Above a drone's propellers, a bar across the aircraft carries its relay antenna clear of the body. A split collar bored 14.1 mm grips it from y = -37 to 37, measured from the centre line, and two 18 mm wide clamps with the same bore sit at y = ±98. One holds an antenna that weighs about 60 g with its clamp; the other is spare. Landings stop the aircraft at 12 g. Both ends are closed with push-in plugs, and there is no limit on length short of 500 mm overall. Low weight so high up matters; 150 a year.

The antenna's load is small: 60 g at 12 g is 7 N, 61 mm outside the collar. The clamps settle the outside at 14 mm, and a wall of 1 mm gives a section modulus of 124 mm³, so the bar sees about 3.5 MPa. I use roll-wrapped carbon-epoxy tube, which is stiff and weighs some 20 g at this length.

It is sawn to 316 mm and left undrilled. Collar and clamps hold by friction, so the antenna's level and its distance from the body can be set at assembly. Each end runs 51 mm past its clamp, which lets the clamp slide further out. The open 12 mm bore takes the end plugs.

The part in CadQuery (millimetres):

```python
"""Crossbar, drawn along z from one end; the aircraft's centre line, y = 0, crosses it at z = 158."""

import cadquery as cq

BAR_D = 14
TUBE_WALL = 1
BAR_L = 316

result = (
    cq.Workplane("XY")
    .circle(BAR_D / 2)
    .circle(BAR_D / 2 - TUBE_WALL)
    .extrude(BAR_L)
)
```
